Beside the mouth of a delivery robot's goods bay a gap shows the frame. This trim closes it, one at each side of the mouth, and steadies the liner there. Distances are behind the mouth's plane, out from the centre line, and from the bay's mid-height.

- Liner: 286 wide and 269.9 high at the mouth, with 18 mm corners.
- The outer panel starts 29 behind, with its inner face about 183 out.
- Frame upright: front face 67 behind, centred 166 out, with a slot that takes M5 nuts at any height. Only the front is reachable.
- The open door's upright bar, 7.9 x 15.9 mm, stands 152.5 out and 2.6 ahead of the plane. Its broad face slopes back and outward at 43 degrees.
- Guests see and touch it; it gets wiped down.
- 4,000 a year, both sides together.

Seen from the front this is a strip that steps back from the liner to the outer panel. Moulded ABS, 3 mm thick, gives that face and the deep fixings in one shot, drawn fore and aft.

The face starts 0.3 mm behind the mouth and then slopes back from 145 to 170 mm out. The slope runs almost parallel to the open door's bar and leaves it about 3.5 mm. The outer edge ends at 181 mm, just inside the panel.

At top and bottom the strip reaches round the liner's rounded corners with 0.1 mm of play, and so cradles the mouth without a screw in the liner.

Two wells run back to the upright, 90 mm above and below the middle. They are 17 mm across outside and 12.7 inside at the floor, where a screw head lies flat on 3 mm of plastic. The 6.2 mm holes take up the moulding's scatter. As the part is symmetrical about its mid-height, it serves the other side turned over, from one tool.

The model, in CadQuery:

```python
"""Upper jamb."""

from math import radians, tan
import cadquery as cq

SIDES = (1, -1)
UP = (0, 0, 1)
FRONT = (-1, 0, 0)
PLATE = 3.04
LOOSE = {4: 5.2, 5: 6.2}  # wide holes for M4 and M5 screws, which take up a large moulding's scatter
WALL, DRAFT = 3, 0.6
COVE_R, ROOT_R = WALL / 2, 1  # inside corners of the mouldings: between full walls, and at thin walls and bosses
END_X = 225
SEAM_GAP = 0.3
DOOR_SEAM_X = -146
UPRIGHT = 20
UPRIGHT_X = 98
FRONT_UPRIGHT_Y = 166
LEVELS = (243, 519, 840)  # undersides of the lower bay plate, upper bay plate and roof
MOUTH_X = -175
LINER_W = 286
LINER_R = 18
LINER_UNDER = 27
LINER_OVER = 18
LINER_SCREW_EDGE = 45
LINER_L = UPRIGHT_X - UPRIGHT / 2 - MOUTH_X
DRIVE_Z = [z + 2 * PLATE for z in LEVELS[:2]]  # tops of the door drive plates
BAY_H = [LEVELS[bay + 1] - DRIVE_Z[bay] for bay in (0, 1)]
LINER_H = [h - LINER_UNDER - LINER_OVER for h in BAY_H]
JAMB_EDGE_Y, JAMB_CRADLE, JAMB_PLAY = 181, 8, 0.1  # each jamb reaches round the liner's corners
JAMB_WELL = (17, 12.7)  # outside and inside, at the floor


def taper(d, length, draft=DRAFT):
    """A cone that is d across at z = 0 and grows with the draft (or shrinks, if that is negative)."""
    return cq.Workplane(obj=cq.Solid.makeCone(d / 2, d / 2 + length * tan(radians(draft)), length))


def jamb_wells(bay):
    """The floors of the two screw wells that reach back to the front upright."""
    x = -UPRIGHT_X - UPRIGHT / 2 - MOUTH_X - WALL
    return [
        cq.Plane(origin=(x, FRONT_UPRIGHT_Y, way * (LINER_H[bay] / 2 - LINER_SCREW_EDGE)), xDir=UP, normal=FRONT)
        for way in SIDES
    ]


def jamb_line(depth, inner=LINER_W / 2 - JAMB_CRADLE, outer=JAMB_EDGE_Y):
    """The line of a jamb from the liner's mouth to the side panel, at a depth behind its face."""
    run = DOOR_SEAM_X - MOUTH_X
    return [(SEAM_GAP + depth, inner), (SEAM_GAP + depth, LINER_W / 2 + 2 - depth / 2), (run + depth, 170 - depth / 2), (run + depth, outer)]


def behind_jamb(bay, depth):
    face = jamb_line(depth, 0, END_X)
    return (
        cq.Workplane("XY")
        .polyline([(LINER_L, 0), (LINER_L, END_X), *face[::-1]])
        .close()
        .extrude(LINER_H[bay], both=True)
    )


bay = 1

trim = (
    cq.Workplane("XY")
    .polyline([*jamb_line(WALL), *jamb_line(0)[::-1]])
    .close()
    .extrude(LINER_H[bay] / 2, both=True)
)
for corner, radius in ((jamb_line(WALL)[1], WALL), (jamb_line(0)[2], COVE_R), (jamb_line(WALL)[2], COVE_R + WALL)):
    trim = trim.edges(cq.selectors.NearestToPointSelector((*corner, 0))).fillet(radius)

# screw wells, blended into the back of the jamb
well = taper(JAMB_WELL[0], 70, 1).edges("<Z").fillet(ROOT_R).translate((0, 0, -WALL))
room = behind_jamb(bay, 1)
for floor in jamb_wells(bay):
    trim = trim.union(cq.Workplane(obj=well.val().moved(floor.location)).intersect(room))
well_z = LINER_H[bay] / 2 - LINER_SCREW_EDGE + JAMB_WELL[0]
trim = (
    trim.edges("not %LINE")
    .edges(cq.selectors.BoxSelector((0, 150, -well_z), (40, JAMB_EDGE_Y, well_z)))
    .fillet(COVE_R)
)

# room for the liner
liner = (
    cq.Workplane("YZ")
    .rect(LINER_W + 2 * JAMB_PLAY, LINER_H[bay] + 2 * JAMB_PLAY)
    .extrude(LINER_L)
    .edges("|X")
    .fillet(LINER_R + JAMB_PLAY)
)
trim = trim.cut(liner)

# bores of the wells, with screw holes through their floors
bore = taper(JAMB_WELL[1], 70, 1).edges("<Z").fillet(ROOT_R)
for floor in jamb_wells(bay):
    trim = trim.cut(cq.Workplane(obj=bore.val().moved(floor.location)))
    trim = trim.cut(cq.Workplane(floor).circle(LOOSE[5] / 2).extrude(-WALL))

result = trim
```
